The lid of a robot's connector box needs a flat, rigid seat, because the box's own 2 mm mild-steel walls are too thin to seal on or to hold a thread. Inside, the box measures 240 × 184 mm, square to its walls, and its mouth is cut at a slope of 6.7° across the 184 mm. From the middle of the mouth, in its own plane, the lid's four M4 screws lie at (±109, ±75) mm, and they can be reached only from outside. A soft gasket lies under the lid. A circuit board 64 mm wide and 140 mm high, whose middle is 68 mm to one side, must go in and out straight through the opening. The cell is wet. The yearly need is 1,500.

A flat ring of 3 mm DC01 is laser cut and welded into the mouth. It is the same steel as the box, and the two are powder coated after welding.

The outline is 239.1 × 184.0 mm. Along the slope the mouth measures 184 / cos 6.7° = 185.3 mm, but the ring's thick edge leans too. Square to the walls it takes 184.0 × cos 6.7° + 3 × sin 6.7° = 183.1 mm, which leaves 0.9 mm to spare in height and as much in width.

A folded box of this size is commonly held to ±0.5 mm and a laser-cut ring to ±0.2 mm. Together they can take up 0.7 mm, and the ring still drops in. An outline of 239.9 × 184.5 mm would leave only 0.1 mm in width and 0.4 mm in height, and many rings would jam in the mouth. The weld runs all round to close the gap, and is ground flush where the gasket lies.

The window is 204 × 166 mm. The board's far edge lies 100 mm off centre, so it passes with 2 mm of clearance. What remains is a gasket seat 17.6 mm wide at the sides and 9 mm at top and bottom.

Nobody can hold a nut behind the ring, so the four screw holes are cut at 5.4 mm for pressed-in M4 clinch nuts. They sit in the wide side bars.

The model, in FreeCAD:

```python
"""Box frame."""

import FreeCAD as App
import Part
from FreeCAD import Vector


def grid(width, height):
    return [(i * width / 2, j * height / 2) for i, j in ((-1, -1), (1, -1), (1, 1), (-1, 1))]


def prism(corners, z0, z1, radius=0):
    points = [Vector(x, y, z0) for x, y in corners]
    face = Part.Face(Part.makePolygon(points + points[:1]))
    solid = face.extrude(Vector(0, 0, z1 - z0))
    if radius:
        upright = [e for e in solid.Edges if e.BoundBox.ZLength > (z1 - z0) / 2]
        solid = solid.makeFillet(radius, upright)
    return solid


CLINCH_HOLE = 5.4
BOX_WIDTH = 236
BOX_HEIGHT = 180
LID_THICK = 3
LID_SCREW_IN, LID_SCREW_PITCH = 9, 150
BOX_LID_SCREWS = grid(BOX_WIDTH - 2 * LID_SCREW_IN, LID_SCREW_PITCH)
BOX_MOUTH = grid(BOX_WIDTH - 32, BOX_HEIGHT - 14)
# The outline drops into the sloping mouth with 0.9 to spare each way; the weld closes the gap
BOX_FRAME = grid(BOX_WIDTH + 3.1, BOX_HEIGHT + 4)

piece = prism(BOX_FRAME, 0, LID_THICK)
for x, y in BOX_LID_SCREWS:
    piece = piece.cut(Part.makeCylinder(CLINCH_HOLE / 2, LID_THICK, Vector(x, y, 0)))
piece = piece.cut(prism(BOX_MOUTH, 0, LID_THICK, 4))

result = piece
Part.show(result)
```
